The fuse holder of a pole-mounted cutout hangs in this part, swings open in it and is lifted out of it with a hook stick. Datum: pivot axis, mid-width; x forward, z up.

1. Insulator arm: 26 mm wide, 10 mm thick, lower face at z 35, front end at x -51, M8 carriage bolt at x -73 (neck up to 8.58 mm).
2. Holder: 12 mm pivots, 74 mm over their ends. Between them are cams 57 mm wide and 21 mm in radius, which fill the angles from 75° to 152° above the front when closed.
3. The pivots enter from above, up to 4 mm off to one side. They must stay captive while closed, against recoil upward.
4. The fall ends at 185° of swing, with about 105 N m.
5. A separate contact fork lies under the base, held by 3 mm rivets at x -62, y ±23.25. This part need carry no current.
6. Outdoors, no lubrication. 20,000 a year.

Pockets, lips, stops and a mounting base in one piece call for investment casting; milled from a block, most of the metal would be chips. Aluminium bronze runs unlubricated outdoors and needs no coating.

Two 8 mm cheeks stand 58 mm apart, 0.5 mm clear of the cams on each side. Their 12.6 mm pockets open upward into widening slots. Above them, horns spread by 4.5 mm a side to catch a holder that arrives off-centre.

Lips over the cams, at 21.5 mm radius, take the recoil. Once the cams have swung from under them, the pivots can leave.

Slanted anvils inside the cheeks meet the cams' flats at 185°, and their slant drives the blow into the bottom of the pockets. The cams' 2 mm chamfers leave a contact 7.5 mm wide, from 11.2 to 21 mm radius. At its mean radius of 16.1 mm, 105 N m gives 3.3 kN a side, a pressure of about 44 MPa on the anvil's face.

The base is 8 mm thick and has a channel 27 mm wide, so the arm keeps the hinge from turning on its one bolt.

The part in CadQuery (millimetres):

```python
"""Hinge."""

from math import atan2, cos, degrees, hypot, radians, sin
import cadquery as cq

ARM_Z, ARM_T, ARM_W, ARM_L, BOLT_X = 178, 10, 26, 95, 73
ARM_FACE = ARM_Z + ARM_T
BOLT_HOLE = 9
SMALL_HOLE = 3.2
PIVOT_X = 146
PIVOT_Z = -223
POCKET_D = 12.6
HINGE_W, CHEEK_T, HINGE_BASE_T, FLANGE_T, HINGE_TOP, HINGE_REAR = 74, 8, 8, 6, 39, -84
HINGE_SEAT = -ARM_FACE - PIVOT_Z
HINGE_UNDER, FLANGE_Z = HINGE_SEAT - HINGE_BASE_T, HINGE_TOP - FLANGE_T
HORN_FROM, HORN_TOP, HORN_LEAD = 24, 42, 4.5  # the horns thin out on the inside, to lead the trunnion in
CHEEK = [(HINGE_REAR, HINGE_UNDER), (-61, HINGE_UNDER), (-5, -23, 10), (13, -16, 3), (12, 25), (10.5, HORN_TOP, 1.5), (7, HORN_TOP, 1.5), (6.5, 17, 4), (0.5, 10, 2),
         (5.1, 3.6), (-4.2, -4.6), (-12.5, 3, 6), (-18, HINGE_TOP, 5), (-70, HINGE_TOP), (HINGE_REAR, HINGE_SEAT + 1)]  # the slot widens from its pocket
HINGE_TAPER = [(HINGE_REAR, -10), (-58, -HINGE_W / 2)]
CHEEK_RIB = ((-48.5, 27.5), (-3, -13))
CAM_R = 21
CAM_FROM = 75
LIP_R, LIP_REAR, LIP_LOW, LIP_W = CAM_R + 0.5, -22, 11, 7  # the cams run under these lips, which take the recoil
SWING, ANVIL_TOP, ANVIL_REAR, ANVIL_W = 185, -10.5, -17, 10  # half a turn on, the cams' flats meet anvils in the cheeks
LEAF_W = 10.5
LEAF_GAP = 36
LEAF_Y = (LEAF_GAP + LEAF_W) / 2
LEAF_RIVET_X = -62
RIVET_SINK = 5


def turned(x, y, angle):
    a = radians(angle)
    return x * cos(a) - y * sin(a), x * sin(a) + y * cos(a)


def outline(corners):
    """A polygon with rounded corners."""
    points = [corner[:2] for corner in corners]
    sketch = cq.Sketch().polygon([*points, points[0]])
    for x, y, radius in (corner for corner in corners if len(corner) == 3):
        sketch = sketch.vertices(cq.NearestToPointSelector((x, y, 0))).fillet(radius).reset()
    return sketch


def side_prism(corners, depth, start=0):
    """An outline in the side view, extruded towards -y from y = -start."""
    return cq.Workplane("XZ", origin=(0, -start, 0)).placeSketch(outline(corners)).extrude(depth)


def horn_lead():
    """The funnel between the two horns."""
    inside = HINGE_W / 2 - CHEEK_T
    return (
        cq.Workplane("YZ")
        .polyline([(-inside, HORN_FROM), (inside, HORN_FROM), (inside + HORN_LEAD, HORN_TOP), (-inside - HORN_LEAD, HORN_TOP)])
        .close()
        .extrude(40)
    )


half, inside, base_front = HINGE_W / 2, HINGE_W / 2 - CHEEK_T, ARM_L - PIVOT_X
cheek = side_prism(CHEEK, half)
hinge = cheek.cut(cq.Workplane("XZ").circle(POCKET_D / 2).extrude(half))
hinge = hinge.faces("<Y").edges().fillet(1)
hinge = hinge.cut(cq.Workplane("XY").polyline([*HINGE_TAPER, (HINGE_REAR, -half)]).close().extrude(HINGE_TOP))

# room for the trunnion
hinge = hinge.cut(side_prism(
    [(-61, HINGE_UNDER), (-61, -30), (20, -30), (20, 50), (-10, 50), (-10, FLANGE_Z), (base_front, FLANGE_Z, 2), (base_front, HINGE_UNDER, 2)],
    inside,
))

# channel for the insulator's arm
hinge = hinge.cut(side_prism(
    [(HINGE_REAR, HINGE_SEAT), (base_front, HINGE_SEAT), (base_front, 0), (0, 0), (0, 50), (HINGE_REAR, 50)],
    ARM_W / 2 + 0.5,
))

(x1, z1), (x2, z2) = CHEEK_RIB
rib = (
    cq.Workplane("XZ", origin=(0, -half, 0))
    .center((x1 + x2) / 2, (z1 + z2) / 2)
    .slot2D(hypot(x2 - x1, z2 - z1) + 3.5, 3.5, degrees(atan2(z2 - z1, x2 - x1)))
    .extrude(1.5, taper=25)
)
hinge = hinge.union(rib)

# anvil: its slant sends the blow into the bottom of the pocket
anvil = (
    side_prism([(0, 0), (ANVIL_REAR, 0), (ANVIL_REAR, -30), turned(30, 0, CAM_FROM - SWING)], -ANVIL_W, inside)
    .cut(cq.Workplane("XZ").rect(60, -2 * ANVIL_TOP).extrude(half))
    .intersect(cheek)
)
hinge = hinge.union(anvil)

# lip over the cam
lip = (
    side_prism([(LIP_REAR, LIP_LOW), (-10, LIP_LOW), (-10, FLANGE_Z), (LIP_REAR, FLANGE_Z)], -LIP_W, inside)
    .cut(cq.Workplane("XZ").circle(LIP_R).extrude(half))
    .intersect(cheek)
)
hinge = hinge.union(lip).cut(horn_lead())

hinge = (
    hinge.copyWorkplane(cq.Workplane("XY", origin=(0, 0, HINGE_TOP)))
    .pushPoints([(LEAF_RIVET_X, -LEAF_Y)])
    .cboreHole(SMALL_HOLE, 7.5, RIVET_SINK)
)
hinge = hinge.mirror("XZ", union=True)
hinge = hinge.cut(
    cq.Workplane("XY", origin=(BOLT_X - PIVOT_X, 0, HINGE_UNDER))
    .box(BOLT_HOLE, BOLT_HOLE, HINGE_BASE_T, centered=(True, True, False))
)

result = hinge
```
